The upper deck of our ducted drone closes the frame and carries the battery. Coordinates are from the centre between the motors, x right, y forward.

It is screwed down onto eight M3 pillars at (±10, 74.5), (±11, ±31.1) and (±7.8, -74.5). Two camera plates, 1.5 mm thick with tabs 6.5 mm long, come up into it at (±10.75, 63) and must be held without play. Underneath, at the centre, lies a video transmitter 37.8 mm wide and 44 mm long, which this deck covers.

Battery and action camera press on it with 8 N, held by a 15 mm strap that runs round the deck at y 0 and must not creep. The battery's lead comes up at the tail, near y -70.

Ducts must lift out past it, so keep 45 mm from the axes at (±58.5, ±46.5). Keep it light. Quantity: 2,000 a year.

Eight newtons is little. On the 62 mm span between the middle pillars it makes at most 124 N mm. At the weakest line, across the side windows at y 0, 16.2 mm of material remains, and at 2 mm thick that gives 12 MPa. Phenolic laminate takes about 100, at half the weight of aluminium, so I drill and rout the deck from that.

The edges follow the ducts, 26 mm apart beside them and 38 mm at the shoulders over the transmitter. Between the shoulders, notches 15.6 mm long between their corners and 3.4 mm deep keep the strap from creeping.

The tail is forked, about 7 mm wide at the root, for the battery lead. Triangular windows leave crossed struts between the middle pillars, and their corners suit a 2 mm cutter.

The camera plates' slots are 7.3 × 1.7 mm with round ends, so the tabs' corners wedge instead of rattling. The outline has a 0.3 mm chamfer on both faces, which is kinder to the strap.

CAD program (build123d, mm):

```python
"""Top plate."""

from math import radians, tan
from build123d import *

MOTOR_X, MOTOR_Y = 58.5, 46.5
SWEEP = 18  # of each arm, from the crosswise direction
DECK_T = 2
CHEEK_T = 1.5
DECK_END = 78  # half of the decks' length
DECK_CHAMFER = 0.3  # round the outline, on both faces
M3_CLEAR = 3.2
NOSE_X, TAIL_X, END_Y = 10, 7.8, 74.5
MID_X = 11
MID_Y = MOTOR_Y - (MOTOR_X - MID_X) * tan(radians(SWEEP))  # on the arms' centre lines
CAMERA_W = 20  # clear width for the DJI FPV camera
CHEEK_Y = 63
CHEEK_X = (CAMERA_W + CHEEK_T) / 2
SLOT_L, SLOT_W = 7.3, 1.7
TOP_OUTLINE = [(4.3, 67.5, 2.5), (6.6, DECK_END, 3), (13.1, DECK_END, 2.8), (13.1, 35, 40), (18.9, 23.2, 3), (18.9, 11.3, 2), (15.5, 7.8, 2),
               (15.5, -7.8, 2), (18.9, -11.3, 2), (18.9, -23.2, 3), (14, -34, 40), (11, -DECK_END, 3), (4.8, -DECK_END, 3), (3.5, -63.5, 3.3)]
CROSS_END_WINDOW = [(0, 6.6, 1.9), (7.6, 22.7, 2), (-7.6, 22.7, 2)]
CROSS_SIDE_WINDOW = [(3.3, 0, 3), (11, -17.5, 1.5), (11, 17.5, 1.5)]
TOP_TAIL_WINDOW = [(2.1, -34.7, 1), (2.1, -47.3, 5), (4.8, -59.5, 1.5), (8.2, -59.5, 1.7), (9.5, -42.3, 1.5)]
TOP_NOSE_WINDOWS = [[(2.1, 49.8, 1), (8.6, 53.6, 1), (5.2, 63.3, 1), (2.1, 63.3, 1)],
                    [(2.1, 37, 1.5), (5.2, 32.3, 1.2), (9, 36.4, 1.5), (9, 48.6, 1.2), (2.1, 44.8, 1.2)]]
SIDES = (1, -1)
QUARTERS = [(1, 1), (-1, 1), (-1, -1), (1, -1)]  # front right, front left, rear left, rear right
END_PILLARS = [(s * NOSE_X, END_Y) for s in SIDES] + [(s * TAIL_X, -END_Y) for s in SIDES]
MID_PILLARS = [(sx * MID_X, sy * MID_Y) for sx, sy in QUARTERS]


def flipped(corners, sx=1, sy=1):
    """The same corners in another quarter, still running the same way round."""
    return [(sx * x, sy * y, r) for x, y, r in corners][:: sx * sy]


def whole(half):
    """A symmetric outline from its right half."""
    return half[::-1] + flipped(half, -1)[::-1]


def rounded(corners):
    """A polygon with a radius of its own at each corner."""
    with BuildSketch(mode=Mode.PRIVATE) as shape:
        Polygon(*[(x, y) for x, y, _ in corners], align=None)
        for x, y, r in corners:
            fillet(shape.vertices().sort_by_distance((x, y, 0))[0], r)
    return shape.sketch


def pairs(windows):
    """Each window on the right and on the left."""
    return [flipped(window, s) for window in windows for s in SIDES]


BATTERY_WINDOWS = [flipped(CROSS_END_WINDOW, 1, s) for s in SIDES] + pairs([CROSS_SIDE_WINDOW, TOP_TAIL_WINDOW])

with BuildPart() as plate:
    extrude(rounded(whole(TOP_OUTLINE)), DECK_T)
    chamfer(plate.edges().filter_by(Plane.XY), DECK_CHAMFER)
    for window in BATTERY_WINDOWS + pairs(TOP_NOSE_WINDOWS):
        extrude(rounded(window), DECK_T, mode=Mode.SUBTRACT)
    with BuildSketch():
        with Locations([(s * CHEEK_X, CHEEK_Y) for s in SIDES]):
            SlotOverall(SLOT_L, SLOT_W, rotation=90)
    extrude(amount=DECK_T, mode=Mode.SUBTRACT)
    with Locations(END_PILLARS + MID_PILLARS):
        Hole(M3_CLEAR / 2)

result = plate.part
```
